- Tension link of a lid latch on a laboratory shaker: a cam lever above pulls it up, and it pulls a slide block towards the lid.
- Datum: the axis of a 2.5 mm cross pin on which the lever turns. The pin must sit tight in this part.
- Lever: a slot about 7.5 mm wide, with its roof 5 mm from the datum.
- Below, it passes a cup with a 5.3 mm hole, whose top lies 12.5 mm under the datum when shut and 7 mm when open. A rubber bush with a 5.2 mm bore follows.
- A 1 mm thick washer with a 5.3 mm hole must be held with its top 37.2 mm under the datum, against about 162 N.
- With the latch open and no plates loaded, the tray lies 45 mm below the cup's top.
- Condensation and cleaning liquids reach it.
- Make 8,000 a year.

This is a small headed pin with a light load, which suits cold heading. The head needs (269 mm³ / 19.6 mm²) = 13.7 mm of 5 mm wire, or 2.7 diameters, which two blows can form.

The head is 7 mm across and 7 mm high. It turns freely in the lever's slot, with about 0.3 mm on each side, and stays under its roof. The 2.5 mm cross hole, drilled afterwards, has 2.25 mm of steel above, below and on both sides.

The 5 mm shank slides through cup and bush and ends in an M5 thread. At the thread the stress is 162 / 14.2 = 11 MPa, so even soft C10C steel would be strong enough, and it heads well. But blackening keeps rust off it no longer than the oil lasts, and cleaning liquids wash that away: the bolt would rust. So it is made of stainless 1.4567 (304Cu), which is strong enough too, also heads well and needs no coating.

The designers of the M5 lock nut, the 1 mm washer and the 2.5 mm cross pin are asked to make these stainless too, in the same sizes: in plain steel they would rust, and faster for touching this bolt. A little grease on the thread keeps the stainless nut from seizing as it is turned on.

The length is 46 mm from the pin's axis: 37.2 mm to the washer, 1 mm for the washer, 6.2 mm for a lock nut, and 1.6 mm, two threads, beyond it. When open, the end stays 6 mm above the tray.

The part in FreeCAD (millimetres):

```python
"""Draw bolt, stainless steel 1.4567."""

import FreeCAD as App
import Part
from FreeCAD import Vector

PIVOT_D = 2.5
BOLT_HEAD, BOLT_L = 7, 46


def round_bar(profile):
    """The solid inside a turned profile that runs from the bottom up."""
    corners = [(0, profile[0][1]), *profile, (0, profile[-1][1])]
    points = [Vector(r, 0, z) for r, z in corners]
    face = Part.Face(Part.makePolygon(points + points[:1]))
    return face.revolve(Vector(0, 0, 0), Vector(0, 0, 1), 360)


def bolt_profile():
    h = BOLT_HEAD / 2
    return [(2, -BOLT_L), (2.5, 0.5 - BOLT_L), (2.5, -h), (h, -h), (h, h - 0.6), (h - 0.6, h)]


bolt = round_bar(bolt_profile())
hole = Part.makeCylinder(PIVOT_D / 2, 2 * BOLT_HEAD, Vector(0, -BOLT_HEAD, 0), Vector(0, 1, 0))

result = bolt.cut(hole)
Part.show(result)
```
